The base fixes the post of a small pan-tilt unit to a bench. It takes four M6 anchors on a 68 mm circle and holds an upright aluminium tube, 37 mm outside with a 1.5 mm wall, whose lower end stands 3 mm above the bench. A sideways push on the payload brings up to 51 N m of overturning moment, and a stalled pan motor twists the tube with 12.5 N m. The footprint may be 100 mm across at most, nothing may stand below the bench face, and the unit works indoors or in dry weather outdoors. We need 1,500 a year.

The base must grip a tube and spread 51 N m to four anchors. I draw both from one sheet: an 86 mm disc of 5052, 3.42 mm thick, with a collar pulled up to 14.5 mm. A laser-cut blank and a few press tools suit 1,500 a year.

The collar's bore is 37.1 mm, for a sliding fit. Its mouth underneath is rounded to 5.4 mm, so a weld round the tube's end stays above the bench. Eight beads at 9.5 mm height, pressed out through tube and collar together, lock the two. At a stall each carries at most 12.5 N m / (8 x 18.5 mm) = 84 N.

When the base is pushed over, two anchors hold it. The disc is too limber to tip on its far rim; it tips on the far side of the collar's root, 24 mm from the middle: 51 N m / 48 mm = 1,060 N, or 530 N each. Ten millimetres from the collar's root, that bends a 30 mm width by about 90 MPa. Annealed 5052 yields near 90, so the disc as drawn has no margin here. Before it is made, the sheet must go up from 3.42 to 4.5 mm, which brings the stress down to about 52 MPa, and this spot still needs a load test.

CAD program (CadQuery, mm):

```python
"""Base. A tool inside the post presses eight beads out through tube and collar together, so they nest without play."""

import math
import cadquery as cq

BASE_D, BASE_T = 86, 3.42
ANCHOR_D, ANCHOR_PCD = 7, 68  # four M6 anchor bolts
COLLAR_H, COLLAR_ROOT = 14.5, 2
STAKES, STAKE_Z, STAKE_D, STAKE_HIGH = 8, 9.5, 5.5, 0.9
POST_D = 37
POST_PLAY = 0.1  # in the collar, on diameter

STAKE_ANGLES = [(k + 0.5) * 360 / STAKES for k in range(STAKES)]


def base_section():
    """Half the section of the disc with its drawn collar."""
    bore, outer = (POST_D + POST_PLAY) / 2, COLLAR_ROOT + BASE_T
    return (
        cq.Workplane("XZ")
        .moveTo(bore + outer, 0)
        .lineTo(BASE_D / 2, 0)
        .lineTo(BASE_D / 2, BASE_T)
        .lineTo(bore + outer, BASE_T)
        .tangentArcPoint((bore + BASE_T, outer), relative=False)
        .lineTo(bore + BASE_T, COLLAR_H)
        .lineTo(bore, COLLAR_H)
        .lineTo(bore, outer)
        .tangentArcPoint((bore + outer, 0), relative=False)
        .close()
    )


def base_blank():
    anchors = (
        cq.Workplane("XY")
        .polarArray(ANCHOR_PCD / 2, 45, 360, 4)
        .circle(ANCHOR_D / 2)
        .extrude(BASE_T)
    )
    return base_section().revolve(360, (0, 0), (0, 1)).cut(anchors)


def beads(radius, whole=False):
    """The eight stake beads, standing proud of that radius: as caps, or as the whole balls that make their hollows."""
    ball = (STAKE_D ** 2 / 4 + STAKE_HIGH ** 2) / (2 * STAKE_HIGH)
    rim = -90 if whole else math.degrees(math.asin(1 - 1.5 * STAKE_HIGH / ball))
    bead = cq.Workplane("YZ", origin=(radius + STAKE_HIGH - ball, 0, STAKE_Z)).sphere(ball, angle1=rim)
    ring = cq.Workplane("XY")
    for angle in STAKE_ANGLES:
        ring = ring.add(bead.rotate((0, 0, 0), (0, 0, 1), angle))
    return ring


result = (
    base_blank()
    .union(beads((POST_D + POST_PLAY) / 2 + BASE_T))
    .cut(beads(POST_D / 2, whole=True))
)
```
